The moving member of a linear-motor module, 400 a year. Datum: middle of its lower front edge.

- Rollers of 4.5 mm, crossed, run along lines at y ±21.6, z 7.5. With the slide out, the first is at x 101.5.
- Beside each line a 1.5 mm toothed strip is glued in, its back 4.62 mm inward.
- Underneath: 24 magnets, 40 mm across, pitch 13, the first centred at x 18.5. They need a magnetic return path.
- Top, at z 14: M5 on 60 x 20 centred at x 45, 135 and 225, each with two 10 mm sleeves 30 apart; two M5 at x 314, y ±7.5.
- Front plate: M5 at y ±12.5, z 7.5; M4 from below at x 5, y ±6.5; 3 mm pin at z 3.
- Tail block: M6 at y ±13.5, z 4.5; 4 mm pilot at z 3.5.

Loads: the magnets' downward pull of 1.1 kN, with 3,880 N on top or 600 N down, 16 mm ahead of the front. Greased, unsealed.

One steel has to be raceway, beam and magnetic return, and 100Cr6 does all three. The bar is 325 x 42 x 14 mm, just longer than the magnet row, which ends at 323.3 mm.

The roller grooves are cut straight into its edges, so no separate rails add width. Each has a root slot, 1.6 mm wide, for the toothed strip. The blank is milled with stock, the raceways are induction hardened, and faces and raceways are then ground.

With the slide out, 600 N acts 117.5 mm ahead of the first roller. That is 70 N m, or about 65 MPa through the nearby pair of M5 holes.

The table threads are 9 mm deep, and their drill points stop 1.8 mm above the underside, so the magnets keep an unbroken bed. At the front the pin enters a slot open from below: it centres the front plate but leaves its height free.

The part in FreeCAD (millimetres):

```python
"""Slide. From the middle of its lower front edge. It is also the magnets' return path."""

import FreeCAD as App
import Part
from FreeCAD import Vector
from math import radians, sqrt, tan

PITCH = {3: 0.5, 4: 0.7, 5: 0.8, 6: 1, 8: 1.25}
DRILL_POINT = 140
SLIP = 0.04


class HoleSize:
    """d to depth, tapped if it has a pitch; seat is a counterbore (diameter, depth), lead the chamfer at its mouth."""

    def __init__(self, d, depth, pitch=0, through=False, seat=(), lead=0.3, reamed=False, centring=False):
        self.d = d
        self.depth = depth
        self.pitch = pitch
        self.through = through
        self.seat = seat
        self.lead = lead
        self.reamed = reamed
        self.centring = centring  # the seat is H7, for a centring sleeve

    @property
    def core(self):
        return round(self.d - self.pitch + 0.001, 1) if self.pitch else self.d

    @property
    def drilled(self):
        return self.depth if self.through else self.depth + 3 * self.pitch


def tapped(d, depth, **more):
    return HoleSize(d, depth, PITCH[d], **more)


TOP = App.Rotation()
BOTTOM = App.Rotation(Vector(1, 0, 0), 180)
FRONT = App.Rotation(Vector(0, 1, 0), -90)
REAR = App.Rotation(Vector(0, 1, 0), 90)
SIDES = (-1, 1)
SLIDE_L, SLIDE_W, SLIDE_T, SLIDE_TOP, EDGE = 325, 42, 14, 68.5, 0.4
SLIDE_Z = SLIDE_TOP - SLIDE_T
ROLLER_D = 4.5
ROLLER_Z = 62
GUIDE_GAP = 1.2
ROLLER_Y = SLIDE_W / 2 + GUIDE_GAP / 2
ROOT_W, ROOT_DEPTH = 1.6, 4.65  # the slot at each raceway's root, from the rollers' line; its floor is ground with the raceway
TABLE_XS, TABLE_L, TABLE_W, TABLE_SEAT_SPAN = (45, 135, 225), 60, 20, 30
TABLE_THREAD = tapped(5, 9)
TABLE_SEAT = HoleSize(0, 0, seat=(10, 5), centring=True)
TABLE_THREADS = [(x + a * TABLE_L / 2, s * TABLE_W / 2, SLIDE_T) for x in TABLE_XS for a in SIDES for s in SIDES]
LUG_THREAD, LUG_THREADS = tapped(5, 6), [(314, s * 7.5, SLIDE_T) for s in SIDES]  # for a switching lug
TABLE_SEATS = [(x + a * TABLE_SEAT_SPAN / 2, 0, SLIDE_T) for x in TABLE_XS for a in SIDES]
END_SCREW_Y = 12.5
END_THREAD = tapped(5, 7)
END_DOWEL_D = 3
END_SLOT_L, END_SLOT_W, END_SLOT_DEPTH = 7.5, END_DOWEL_D + SLIP, 5  # the dowel only centres the plate; its shelf sets the height
SHELF_SCREWS = [(5, s * 6.5) for s in SIDES]
SHELF_THREAD = tapped(4, 7)
TAIL_SCREW_Y, TAIL_SCREW_Z = 13.5, 59
TAIL_SCREW_THREAD = tapped(6, 10.5)
STRIKER_Z = 58
STRIKER_PILOT_D = 4
STRIKER_PILOT_HOLE = HoleSize(STRIKER_PILOT_D + SLIP, 6, reamed=True)


def drill(size, side, points):
    """A hole of the given size, into -z of each location."""
    mouth = (size.seat[0] if size.seat else size.d) / 2
    outline = [(0, 0), (mouth + size.lead, 0)] + [(mouth, -size.lead)] * bool(size.lead)
    if size.seat:
        outline += [(mouth, -size.seat[1]), (size.d / 2, -size.seat[1])]
    if size.d:
        outline += [(size.d / 2, -size.depth)]
        if size.drilled > size.depth:
            outline += [(size.core / 2, -size.depth), (size.core / 2, -size.drilled)]
        outline += [(0, -size.drilled - (0 if size.through else size.core / 2 / tan(radians(DRILL_POINT / 2))))]
    wire = Part.makePolygon([Vector(r, 0, z) for r, z in outline + outline[:1]])
    hole = Part.Face(wire).revolve(Vector(0, 0, 0), Vector(0, 0, 1), 360)
    return [hole.transformed(App.Placement(Vector(*point), side).toMatrix()) for point in points]


def slide_section():
    """The slide's outline, with half of the greased room between two raceways in each side:
    a square on its corner, about the rollers' line, with a slot at each root."""
    z = ROLLER_Z - SLIDE_Z
    corner = ROLLER_D / sqrt(2)
    mouth = corner - GUIDE_GAP / 2
    root = ROOT_W / 2
    half = [
        (SLIDE_W / 2 - EDGE, 0),
        (SLIDE_W / 2, EDGE),
        (SLIDE_W / 2, z - mouth),
        (ROLLER_Y - corner + root, z - root),
        (ROLLER_Y - ROOT_DEPTH, z - root),
        (ROLLER_Y - ROOT_DEPTH, z + root),
        (ROLLER_Y - corner + root, z + root),
        (SLIDE_W / 2, z + mouth),
        (SLIDE_W / 2, SLIDE_T - EDGE),
        (SLIDE_W / 2 - EDGE, SLIDE_T),
    ]
    outline = half + [(-y, z) for y, z in reversed(half)]
    return Part.Face(Part.makePolygon([Vector(0, y, z) for y, z in outline + outline[:1]]))


def end_slot():
    r = END_SLOT_W / 2
    x = END_SLOT_L - r
    a, b, c, d = Vector(-x, -r, 0), Vector(x, -r, 0), Vector(x, r, 0), Vector(-x, r, 0)
    wire = Part.Wire([
        Part.LineSegment(a, b).toShape(),
        Part.Arc(b, Vector(END_SLOT_L, 0, 0), c).toShape(),
        Part.LineSegment(c, d).toShape(),
        Part.Arc(d, Vector(-END_SLOT_L, 0, 0), a).toShape(),
    ])
    return Part.Face(wire).extrude(Vector(0, 0, END_SLOT_DEPTH))


slide = slide_section().extrude(Vector(SLIDE_L, 0, 0))

cuts = drill(TABLE_THREAD, TOP, TABLE_THREADS)
cuts += drill(LUG_THREAD, TOP, LUG_THREADS)
cuts += drill(TABLE_SEAT, TOP, TABLE_SEATS)
cuts += drill(SHELF_THREAD, BOTTOM, [(x, y, 0) for x, y in SHELF_SCREWS])
cuts.append(end_slot())
cuts += drill(END_THREAD, FRONT, [(0, s * END_SCREW_Y, ROLLER_Z - SLIDE_Z) for s in SIDES])
cuts += drill(TAIL_SCREW_THREAD, REAR, [(SLIDE_L, s * TAIL_SCREW_Y, TAIL_SCREW_Z - SLIDE_Z) for s in SIDES])
cuts += drill(STRIKER_PILOT_HOLE, REAR, [(SLIDE_L, 0, STRIKER_Z - SLIDE_Z)])

result = slide.cut(cuts)
Part.show(result)
```
